Close the outer end of a drone's right wing with a streamlined tip that stands up to handling. At the joint the aerofoil is 141 mm deep, 11 mm high above its chord plane and 9 below, with skins 0.84 mm thick that the tip must enter and be fixed to; a 12 mm spar tube, centred 46 mm behind the leading edge and 1 mm above the chord plane, ends 4 mm short of the joint. The air load at 3 g is about 7 N, and 40 tips of this hand are built a year.

With 7 N on it, the tip is a matter of shape and of a clean joint. I sinter it in PA12: the raked, upturned form costs nothing extra there, while a formed shell would need a seam round its thin edge.

The tip adds 66 mm of span. Its leading edge sweeps back until only 14 mm of chord remains, and the end curls up 22 mm, which also lifts it away from the ground in handling.

A spigot 12 mm long slides into the skins with about 0.2 mm for adhesive at the joint. The spigot is straight and the wing widens inboard, so at its inner end the adhesive has 0.3 to 0.4 mm to fill above and below, and 1 mm at the leading edge. It is hollow with a wall of about 1.3 mm, and the hollow runs 16 mm on into the tip to save weight. Across it I leave a web 16 mm wide, bored 12.2 mm, which takes the last 8 mm of the spar tube and lines the tip up with the wing. A small nick marks the leading edge at the joint.

Beyond the joint the hollow follows the leading edge, which sweeps back 3 mm over those 16 mm: a hollow run straight out would break through it over the last 2 mm, by up to 0.6 mm. So I keep the hollow straight only to 1 mm past the joint, and lead it from there to the tip's own section at its outer end, 2.4 mm inside the surface. That leaves a wall of about 2.4 mm round it, and 1.3 mm under the nick.

The part in CadQuery (millimetres):

```python
"""Wing tip right. x runs aft from 27 mm behind the joint's leading edge, y outboard with the joint at 1234, z up from the chord plane."""

import math
import cadquery as cq

SKIN = 0.84
ROOM_INSET = SKIN + 0.22
TIP = [(1234, -27, 114, 11, 9, 0), (1250, -24, 115, 10.5, 8.5, 0.5), (1264, -12, 118, 9, 7, 3), (1277, 18, 123, 6.5, 5, 7.5),
       (1289, 66, 130, 3.8, 3, 14), (1300, 126, 140, 1, 1, 22)]  # rows: y, leading edge, trailing edge, above and below the chord, rise
TIP_Y = TIP[0][0]
TIP_SPIGOT, TIP_NICK = 12, (6, 1.2)  # the nick in the leading edge where the tip begins: its cutter's diameter and setting; it comes out about 4 wide and 0.9 deep
OUTER_SPAR_D = 12
OUTER_SPAR_X = 19
HINGE_Z = 1


def through(rows, x):
    """The row at x, on curves that pass through the given rows and never overshoot them."""
    rates = [[(v - u) / (b[0] - a[0]) for u, v in zip(a, b)] for a, b in zip(rows, rows[1:])]
    slopes = [rates[0], *([2 * p * q / (p + q) if p * q > 0 else 0 for p, q in zip(a, b)] for a, b in zip(rates, rates[1:])), rates[-1]]
    k = min(max(sum(r[0] <= x for r in rows) - 1, 0), len(rows) - 2)
    h = rows[k + 1][0] - rows[k][0]
    t = (x - rows[k][0]) / h
    return [(1 + 2 * t) * (1 - t) ** 2 * a + t * (1 - t) ** 2 * h * p + t * t * (3 - 2 * t) * b + t * t * (t - 1) * h * q
            for a, b, p, q in zip(rows[k], rows[k + 1], slopes[k], slopes[k + 1])]


def thickness(t):
    """A NACA four-figure section: the share of its greatest thickness at t of the chord."""
    return 2.969 * math.sqrt(t) - 1.26 * t - 3.516 * t ** 2 + 2.843 * t ** 3 - 1.036 * t ** 4


def flank(chord, high, inset=0, edge=0, least=0.3, count=10):
    """One side of an aerofoil as (along, across), from the nose to where it is only least thick."""
    def outer(u):
        return cq.Vector(chord * u * u, high * thickness(u * u) + edge * u * u)

    def point(u):
        way = (outer(u + 1e-4) - outer(u)).normalized() if u else cq.Vector(0, 1, 0)
        return outer(u) + cq.Vector(way.y, -way.x) * inset

    low, last = 0.55, 1
    for _ in range(30):
        low, last = ((low + last) / 2, last) if point((low + last) / 2).y > least else (low, (low + last) / 2)
    return [(p.x, p.y) for p in (point(last * k / count) for k in range(count + 1))]


def aerofoil(origin, chord, up, down, inset=0, edge=0.4):
    """A closed section with a blunt trailing edge, its nose at origin."""
    upper, lower = (flank(chord, high, inset, edge) for high in (up, down))
    points = upper[::-1] + [(a, -b) for a, b in lower[1:]]
    return cq.Workplane("XZ", origin=origin).spline(points, parameters=list(range(len(points)))).close()


def wing_room(y, inset=ROOM_INSET):
    """The room inside the wing's end, as a section at y."""
    _, nose, tail, up, down, _ = TIP[0]
    return aerofoil((nose, y, 0), tail - nose, up, down, inset, 0)


def section(row, inset=0):
    y, nose, tail, up, down, rise = row
    return aerofoil((nose, y, rise), tail - nose, up, down, inset, 0.4 + rise / 25)


def make_wing_tip_right():
    tip = cq.Workplane(obj=cq.Solid.makeLoft([section(through(TIP, y)).val() for y in range(TIP_Y, TIP[-1][0] + 1, 6)]))
    tip = tip.union(wing_room(TIP_Y).extrude(TIP_SPIGOT))

    # The hollow: straight through the spigot, then on to the tip's own section, so that it stays behind the swept leading edge
    sections = [wing_room(TIP_Y - TIP_SPIGOT - 1, 2.4), wing_room(TIP_Y + 1, 2.4), section(TIP[1], 2.4)]
    room = cq.Workplane(obj=cq.Solid.makeLoft([s.val() for s in sections], True))
    spar_block = cq.Workplane("XY", origin=(OUTER_SPAR_X, 0, 0)).box(16, TIP_Y, 40, centered=(True, False, True))
    tip = tip.cut(room.cut(spar_block))

    spar_hole = (
        cq.Workplane("XZ", origin=(OUTER_SPAR_X, TIP_Y - TIP_SPIGOT, HINGE_Z))
        .circle((OUTER_SPAR_D + 0.2) / 2)
        .extrude(-(TIP_SPIGOT + 1))
    )
    nick = (
        cq.Workplane("XY", origin=(TIP[0][1] + TIP_NICK[1] - TIP_NICK[0] / 2 + 0.3, TIP_Y + TIP_NICK[0] / 2 + 0.5, -10))
        .circle(TIP_NICK[0] / 2)
        .extrude(20)
    )
    return tip.cut(spar_hole).cut(nick)


result = make_wing_tip_right()
```
